Design the ring that fastens a rubber squeeze bulb to the neck of a hand-held pipette controller.

- Heights run up from the neck's shoulder, which is 51.8 mm across and stops the ring.
- Neck: male thread 43 × 2, from 0 to 6. It is three turns of a rounded cap thread with running play, not ISO metric.
- On the neck's rim lies a rigid disc, 41 mm across, from 6 to 7.5. Its collar, 33.2 mm across, stands up to 12.5 inside the bulb's 32.8 mm mouth.
- On the disc lies the bulb's flange, 39.2 mm across and 2.4 mm thick when free. It must be squeezed to 2.0 mm to seal.
- Above the flange the bulb narrows to 36.4 mm, then widens to 40.4 mm at 11.5.
- The bulb is folded in by hand. The ring is tightened by hand to 1 to 1.5 N m and undone for cleaning.
- 50,000 a year; wiped with 70% ethanol.

The squeeze must not depend on how hard the user turns, so the ring stops on the neck's shoulder. Its lip then stands at 9.5, exactly 2.0 mm above the disc, and the flange is squeezed by 17%.

The lip is 2 mm thick and fills the space up to the bulb's body at 11.5. Its 37.2 mm bore clears the bulb's 36.4 mm neck and catches the flange by 1 mm all round. The soft flange can be folded through it and opens behind it. The disc's collar then backs the bulb's mouth from inside and keeps the flange from folding out again.

I injection mould the ring in PP, which slides well on the neck's thread. The outside is 52 mm across. Twelve ribs give the hand its grip and run out into the rim, so they leave the mould along the axis while the core unscrews. A groove 4 mm deep in the underside cores out the thick rim and lessens sink marks. Just above it the wall is still 3.9 mm thick, and 4.4 mm at the ribs, so some sink may show there.

The part in FreeCAD (millimetres):

```python
"""Locking ring."""

import math

import FreeCAD as App
import Part
from FreeCAD import Vector

WALL = 2
RIBS = 12
RING_Z = 130
BULB_Z = 141.5
RING_R, RING_TOP_R = 26, 22.5
NECK_D = 43
NECK_L = 6
FLANGE_R = 20.5
LIP_R = 18.6
LIP_Z = BULB_Z - WALL

ORIGIN = Vector(0, 0, 0)
UP = Vector(0, 0, 1)


def outline(points):
    """A polygon of (radius, height); a point's third number rounds that corner."""
    corners = [Vector(point[0], 0, point[1]) for point in points]
    bends = []
    for i, point in enumerate(points):
        corner = corners[i]
        if len(point) == 3:
            radius = point[2]
            back = (corners[i - 1] - corner).normalize()
            ahead = (corners[(i + 1) % len(corners)] - corner).normalize()
            half = back.getAngle(ahead) / 2
            start = corner + back * (radius / math.tan(half))
            middle = corner + (back + ahead).normalize() * (radius / math.sin(half) - radius)
            end = corner + ahead * (radius / math.tan(half))
            bends.append((start, middle, end))
        else:
            bends.append((corner,))
    edges = []
    for i, bend in enumerate(bends):
        edges.append(Part.LineSegment(bends[i - 1][-1], bend[0]).toShape())
        if len(bend) == 3:
            edges.append(Part.Arc(*bend).toShape())
    return Part.Face(Part.Wire(edges))


def to_axis(line):
    """Closes an outline along its axis."""
    return [(0, line[0][1]), *line, (0, line[-1][1])]


def turned(points):
    """Revolves an outline of (radius, height) about the upright axis."""
    return outline(points).revolve(ORIGIN, UP, 360)


def rib(start, end, radius):
    """A round grip rib with rounded ends."""
    path = end - start
    bead = Part.makeCylinder(radius, path.Length)
    rims = [e for e in bead.Edges if isinstance(e.Curve, Part.Circle)]
    bead = bead.makeFillet(0.9 * radius, rims)
    turn = App.Rotation(path.cross(Vector(0, 1, 0)), Vector(0, -1, 0), path, "ZXY")
    return bead.transformed(App.Placement(start, turn).toMatrix())


height, lip = BULB_Z - RING_Z, LIP_Z - RING_Z

skin_start = Vector(0, RING_R - 0.1, WALL)
skin_end = Vector(0, RING_TOP_R, height)
chord = skin_end - skin_start
bulge = 40 - math.sqrt(40**2 - (chord.Length / 2) ** 2)
skin_middle = (skin_start + skin_end) * 0.5 + Vector(0, chord.z, -chord.y).normalize() * bulge
skin = Part.Arc(skin_start, skin_middle, skin_end).toShape()
sides = Part.makePolygon([skin_end, Vector(0, 0, height), Vector(0, 0, WALL), skin_start])
ring = Part.Face(Part.Wire([skin] + sides.Edges)).revolve(ORIGIN, UP, 360)

bead = rib(Vector(25.3, 0, -1), Vector(21.3, 0, 10.7), 2.4)
ribs = [bead.rotated(ORIGIN, UP, (i + 0.5) * 360 / RIBS) for i in range(RIBS)]
ring = ring.multiFuse(ribs).removeSplitter()

# The ribs run out into the rim
ring = ring.common(turned(to_axis([(RING_R, WALL), (RING_R - 0.4, height)])))
ring = ring.fuse(turned(to_axis([(RING_R, 0, 1.2), (RING_R, WALL)]))).removeSplitter()

# Thread, the lip that clamps the bulb, and a groove that cores out the rim
ring = ring.cut(turned(to_axis([(NECK_D / 2, 0), (NECK_D / 2, NECK_L + 1), (FLANGE_R + 0.3, NECK_L + 1),
                                (FLANGE_R + 0.25, lip, 0.4), (LIP_R, lip, 0.3), (LIP_R, height)])))
ring = ring.cut(turned([(23.1, 0), (24.4, 0), (24.1, 4, 0.4), (23.2, 4, 0.4)]))

result = ring.removeSplitter()
Part.show(result)
```
